In the base of a robot, a polyurethane block slides in an open-topped pocket and acts as the end stop of the turning column. This part closes the pocket. Positions are from the pocket's centre, x forward and y to the left.

- Pocket: 81 mm in x, 264 mm in y. The block's top lies 1 mm below the rim.
- Flat iron rim: x from −79 to 52, y ±158, with M8 threads at x −62 and 34, y ±145.
- An M6 earth screw with a cable lug stands on the rim at (−62, 104) and must stay accessible and touch bare iron.
- When struck, the block tips and lifts with up to 5 kN near y = ±132.
- Dust and wash water; 200 a year.

The job is a flat cover that holds the block down, so one laser-cut blank of S235 does it. Zinc plating suits the wet hall.

The lid is 128 × 316 mm, no larger than the rim, and 8 mm thick. The lift acts only 13 mm inside the screw line: 5,000 × 13 × 277 / 290 = 62 N m. Even on the 96 mm that the earth notch leaves, the section modulus is 96 × 8² / 6 = 1,024 mm³ and the stress about 61 MPa.

The notch in the rear edge is 32 × 40 mm around the earth screw. The lug sits on the base itself, and the lid comes off without disturbing it. Four 9 mm holes match the M8 threads.

The part in build123d (millimetres):

```python
"""Stop lid. x and y run from the column's turning axis, so the pocket's centre lies at (-310, 0); the underside, on the rim, is z = 0."""

from functools import cache
from build123d import *

UP = (0, 0, 1)
SIDES = (-1, 1)
CLEARANCE = {3: 3.4, 4: 4.5, 5: 5.5, 6: 6.6, 8: 9, 10: 11, 12: 13.5, 16: 17.5, 20: 22, 24: 25}


def outline(corners, plane=Plane.XY):
    """A sketch through corners (x, y) or (x, y, radius)."""
    face = Face(Wire.make_polygon([c[:2] for c in corners]))
    for x, y, radius in (c for c in corners if len(c) > 2):
        face = face.fillet_2d(radius, [face.vertices().sort_by_distance((x, y, 0))[0]])
    return plane * (face if face.normal_at().Z > 0 else -face)


TOWER_HALF = 158
TOWER_TOP = 328
SLIDER_W = 60
SLIDER_TRAVEL = 102
POCKET_HALF = SLIDER_TRAVEL + SLIDER_W / 2
BASE_EARTH = (-372, 104, TOWER_TOP)
LID_SCREWS = [(x, side * (TOWER_HALF + POCKET_HALF) / 2) for x in (-372, -276) for side in SIDES]
LID_T = 8
LID = [(-388, -TOWER_HALF, 12), (-260, -TOWER_HALF, 8), (-260, TOWER_HALF, 8), (-388, TOWER_HALF, 12),
       *[(x, BASE_EARTH[1] + y, 4) for x, y in ((-388, 20), (-356, 20), (-356, -20), (-388, -20))]]


def lid_outline():
    return pierced(outline(LID), [(p, CLEARANCE[8]) for p in LID_SCREWS])


@cache
def make_stop_lid():
    with BuildPart() as lid:
        extrude(lid_outline(), LID_T, dir=UP)
    return lid.part


def pierced(face, holes):
    """A flat blank with round holes (centre, diameter)."""
    return face.cut(*[Face(Wire.make_circle(d / 2, Plane(origin=(*at[:2], 0)))) for at, d in holes]).face()


result = make_stop_lid()
```
